A driverless carrier's base plate needs stiffening just ahead of each suspension pivot block, which pushes up on it with 2 kN at 226 mm from the vehicle's centreline; bracing behind the block takes half. Measured from that centreline and the floor, the base plate's top is at 31 mm and its edge 275 mm out, and the steel side wall's outer face is 190 mm out and rises to 240 mm. A swinging arm, 208 to 220 mm out, passes overhead with its underside at 62 mm, dips 2 mm and must slide in from the side at assembly, while a panel's fixing lug rests on the outer end at 51.5 mm, from 254 mm outwards. Yearly need: 600.

The rib has to carry 1 kN from the base into the side wall, yet stay under the arm. I cut it from 4 mm S235 by laser, flat, and weld it to base and wall.

Against the wall it reaches 105 mm above the floor, which gives a 74 mm weld. That tall part is at most 12 mm wide, so it ends 6 mm short of the arm's inner face. From there outwards the rib drops to 51.5 mm, 20.5 mm above the base. This is the lug's seat, and it leaves 8.5 mm under the arm at its lowest.

The weakest section is at the step, 24 mm inside the load: 1,000 N x 24 mm over 4 x 20.5²/6 = 280 mm³ gives 86 MPa, without counting the base plate's help. The step has a 4 mm radius. The outer end slopes out to the plate's edge, so the lug has 21 mm to sit on.

CAD program (build123d, mm):

```python
"""Wing rib. Stiffens the base ahead of a pivot block, as the bracing does behind it; the arm passes over it."""

from build123d import *

SHELL_FOOT = 50
PANEL_T = 1.5
CLEARANCE = 25
BASE_T = 6
RIB_T = 4
BASE_TOP = CLEARANCE + BASE_T
BOX_Y = 186
WALL_Y = BOX_Y + RIB_T
BASE_WING_Y = 275
CASTER_HIGH = 105
ARM_Y = 208


def outline(corners, plane=Plane.XY):
    """A sketch through corners (u, v) or (u, v, radius)."""
    with BuildSketch(plane) as sketch:
        with BuildLine():
            Polyline(*[corner[:2] for corner in corners], close=True)
        make_face()
        for u, v, r in (corner for corner in corners if len(corner) == 3):
            fillet(sketch.vertices().sort_by_distance((u, v, 0))[0], r)
    return sketch.sketch


def plate(corners, thick, plane=Plane.XY, mode=Mode.ADD):
    extrude(outline(corners, plane), amount=thick, dir=plane.z_dir, mode=mode)


edge, step, top = BASE_WING_Y - 5, ARM_Y - 6, SHELL_FOOT + PANEL_T
with BuildPart() as rib:
    plate([(WALL_Y, BASE_TOP), (edge, BASE_TOP), (BASE_WING_Y, top), (step, top, 4), (step - 4, CASTER_HIGH, 4), (WALL_Y, CASTER_HIGH)], RIB_T, Plane.YZ.offset(-RIB_T / 2))

result = rib.part
```
